Below the seam of a robot arm's cover, one long side is still open. Close it, on the side where the lift's bracket enters. The datum is the arm's middle, at the seam; y points to the lift.

The upper cover is 352 mm long and 96 wide, with bowed sides and corners at (±165, 44.5); a bead along its seam stands out 0.8 mm more. The opposite skirt meets this one at y = 0 at both ends. The beam's edge lies at y = 37 mm and has M3 threads at x = ±147, z = -7. Slides 55 mm wide run out at both ends; their belt reaches up to z = -15. The bracket fills x = -9 to 37 down to z = -7, and screw heads on its side reach x = 38.9. Keep above z = -40. It is touched and wiped, but carries no load. 150 a year.

A bowed shell with corners that must match its neighbours is a moulding. ABS with 2 mm walls is stiff enough, as it only hides and guards. The tool's halves draw sideways, so the lip and the long edges have a draft of 1 in 100.

The skirt is about 38 mm deep and turns in below to a lip that ends at y = 32. The end openings reach 29 mm from the middle, 1.5 mm past the slides, and up to z = -14, about 1 mm over the belt. Where the ends meet the other skirt they lean 3 degrees, so that cavity and core shut on a slope.

Two bosses stand on the beam's edge and sink the screw heads. The bracket's notch runs from x = -11.5 to 39.5, which passes the screw heads by 0.6 mm. Along the lower edge the inside radius is 1.2 mm and the outside one 3.2, to keep the wall even.

CAD program (FreeCAD, mm):

```python
"""Lift skirt."""

import math
import FreeCAD as App
import Part
from FreeCAD import Vector

ARM_Z = 668  # the seam of the arm's covers, level with the middle of the lift's block
BRACKET_X = (-9, 37)
BRACKET_WEB = 14
HOOD_L = 176
HOOD_CORNER = 165
HOOD_W = 48
HOOD_END_W = 44.5
HOOD_WALL = 2
HOOD_LEAN = 2.2
SKIRT_H, SKIRT_LIP, NOTCH_W, NOTCH_H, HOOD_SCREW_X = 39, 32, 58, 25, 147  # the upper slide's belt and idlers run out under the notch's top
BRACKET_PLAY = 2.5  # the notch passes the screw heads on the bracket's side
DRAFT = 0.01
INSIDE_R, BOSS_ROOT_R = 1.2, 0.8  # the inside corners of hood and skirts, and the roots of their bosses
SHUT_OFF = 3  # the skirts' ends lean so many degrees where they meet, so that cavity and core shut on a slope
BEAM_W = 74
BEAM_T = 8
BEAM_Z = 657
CLEAR = {1.6: 1.8, 2: 2.4, 2.5: 2.9, 3: 3.4, 4: 4.5, 5: 5.5, 6: 6.6}
Y = Vector(0, 1, 0)


def block(xs, ys, zs):
    return Part.makeBox(*(abs(b - a) for a, b in (xs, ys, zs)), Vector(min(xs), min(ys), min(zs)))


def across(*points):
    """A prism along x, through the whole arm, from an outline of points (y, z)."""
    outline = [Vector(-200, y, z) for y, z in points]
    return Part.Face(Part.makePolygon(outline + outline[:1])).extrude(Vector(400, 0, 0))


def arc(a, b, c):
    return Part.Arc(a, b, c).toShape()


def lowest_face(shape):
    return min(shape.Faces, key=lambda f: f.CenterOfMass.z)


HOOD_SCREW_Z = BEAM_Z + BEAM_T / 2
SKIRT_BOSSES = [(s * HOOD_SCREW_X, -BEAM_W / 2, HOOD_SCREW_Z - ARM_Z) for s in (1, -1)]


def plan_corner(inset, corner):
    """The round corner at +x +y: its end on the bowed side, its middle, its end on the bowed end."""
    x, y = HOOD_CORNER - inset, HOOD_END_W - inset
    end_bow, side_bow = HOOD_L - HOOD_CORNER, HOOD_W - HOOD_END_W
    end_r = (y * y + end_bow * end_bow) / (2 * end_bow)
    side_r = (x * x + side_bow * side_bow) / (2 * side_bow)
    end_centre = Vector(x + end_bow - end_r, 0, 0)
    side_centre = Vector(0, y + side_bow - side_r, 0)
    way = side_centre - end_centre
    d = way.Length
    way.normalize()
    along = ((end_r - corner) ** 2 - (side_r - corner) ** 2 + d * d) / (2 * d)
    off = math.sqrt((end_r - corner) ** 2 - along ** 2)
    centre = end_centre + way * along + Vector(-way.y, way.x, 0) * off
    to_side = (centre - side_centre).normalize()
    to_end = (centre - end_centre).normalize()
    to_middle = (to_side + to_end).normalize()
    return centre + to_side * corner, centre + to_middle * corner, centre + to_end * corner


def hood_plan(inset, z, corner=4):
    """The arm's outline from above, with bowed sides and ends."""
    side, middle, end = plan_corner(inset, corner)

    def at(p, sx, sy):
        return Vector(sx * p.x, sy * p.y, z)

    edges = []
    for s in (1, -1):
        edges += [
            arc(at(end, s, -s), Vector(s * (HOOD_L - inset), 0, z), at(end, s, s)),
            arc(at(end, s, s), at(middle, s, s), at(side, s, s)),
            arc(at(side, s, s), Vector(0, s * (HOOD_W - inset), z), at(side, -s, s)),
            arc(at(side, -s, s), at(middle, -s, s), at(end, -s, s)),
        ]
    return Part.Wire(edges)


def skirt_plan(inset, z):
    """Half the arm's outline; the bow of each end runs out straight into the other skirt's."""
    x, y, bow = HOOD_CORNER - inset, HOOD_END_W - inset, HOOD_L - HOOD_CORNER
    r, lean = (y * y + bow * bow) / (2 * bow), math.radians(SHUT_OFF)
    centre = x + bow - r
    tip = centre + r / math.cos(lean)
    side, middle, end = plan_corner(inset, 4)
    half = (math.atan2(end.y, end.x - centre) + lean) / 2

    def at(p, s):
        return Vector(s * p.x, -p.y, z)

    def on_bow(angle, s):
        return Vector(s * (centre + r * math.cos(angle)), -r * math.sin(angle), z)

    return Part.Wire([
        arc(at(side, -1), Vector(0, inset - HOOD_W, z), at(side, 1)),
        arc(at(side, 1), at(middle, 1), at(end, 1)),
        arc(at(end, 1), on_bow(half, 1), on_bow(lean, 1)),
        Part.LineSegment(on_bow(lean, 1), Vector(tip, 0, z)).toShape(),
        Part.LineSegment(Vector(tip, 0, z), Vector(-tip, 0, z)).toShape(),
        Part.LineSegment(Vector(-tip, 0, z), on_bow(lean, -1)).toShape(),
        arc(on_bow(lean, -1), on_bow(half, -1), at(end, -1)),
        arc(at(end, -1), at(middle, -1), at(side, -1)),
    ])


def boss_roots(part, places, r):
    """Where bosses of this radius stand on the wall, on -y of their places."""
    roots = []
    for x, y, z in places:
        for e in part.Edges:
            spot = e.Vertexes[0].Point
            if abs(math.hypot(spot.x - x, spot.z - z) - r) < 0.4 and spot.y < y - 1 and not isinstance(e.Curve, Part.Line):
                roots.append(e)
    return roots


def skirt_skin():
    """One side of the arm below the seam, with draft toward the middle."""
    low = -SKIRT_H
    skin = Part.makeLoft([skirt_plan(HOOD_LEAN, low), skirt_plan(0.2, -0.2)], True, True)
    skin = skin.common(across((-0.15, -0.8), (-50, -0.8 + 50 * DRAFT), (-50, low + 0.7), (-0.15, low + 0.7 - 50 * DRAFT)))
    edges = [e for e in lowest_face(skin).Edges if e.CenterOfMass.y < -1]
    return skin.makeFillet(INSIDE_R + HOOD_WALL, edges)


def make_plain_skirt():  # on -y; z = 0 is the seam
    low, floor, notch = -SKIRT_H, 0.5 + HOOD_WALL - SKIRT_H, NOTCH_H - SKIRT_H
    room = Part.makeLoft([hood_plan(HOOD_LEAN + HOOD_WALL, low, 2), hood_plan(HOOD_WALL + 0.2, 1, 2)], True, True)
    room = room.common(across((-60, floor + DRAFT * (60 - SKIRT_LIP)), (60, floor - DRAFT * (60 + SKIRT_LIP)), (60, 2), (-60, 2)))
    room = room.makeFillet(INSIDE_R, lowest_face(room).Edges)

    # the slides' way out at both ends, and the open underside
    way_out = across((1, low - 1), (-SKIRT_LIP, low - 1), (-SKIRT_LIP, low + 4), (-NOTCH_W / 2, low + 7), (-NOTCH_W / 2, notch), (1, notch + 30 * DRAFT))
    corner = [e for e in way_out.Edges if abs(e.CenterOfMass.y + NOTCH_W / 2) < 0.01 and abs(e.CenterOfMass.z - notch) < 0.01]
    way_out = way_out.makeFillet(2, corner)
    skirt = skirt_skin().cut(room).cut(way_out)

    for p in SKIRT_BOSSES:  # they stand on the beam's edge
        skirt = skirt.fuse(Part.makeCone(4.4, 4.6, 6.3, Vector(*p), -Y)).removeSplitter()
    for p in SKIRT_BOSSES:
        skirt = skirt.cut(Part.makeCone(CLEAR[3] / 2 + 0.05, CLEAR[3] / 2, 4.5, Vector(*p), -Y))
    skirt = skirt.makeFillet(BOSS_ROOT_R, boss_roots(skirt, SKIRT_BOSSES, 4.4))
    for x, y, z in SKIRT_BOSSES:
        skirt = skirt.cut(Part.makeCylinder(6.6 / 2, 4, Vector(x, y - 8.5, z), Y))
    return skirt


skirt = make_plain_skirt().rotated(Vector(0, 0, 0), Vector(0, 0, 1), 180)
skirt = skirt.cut(block((BRACKET_X[0] - BRACKET_PLAY, BRACKET_X[1] + BRACKET_PLAY), (30, 60), (-BRACKET_WEB / 2 - 0.6, 1)))

result = skirt
Part.show(result)
```
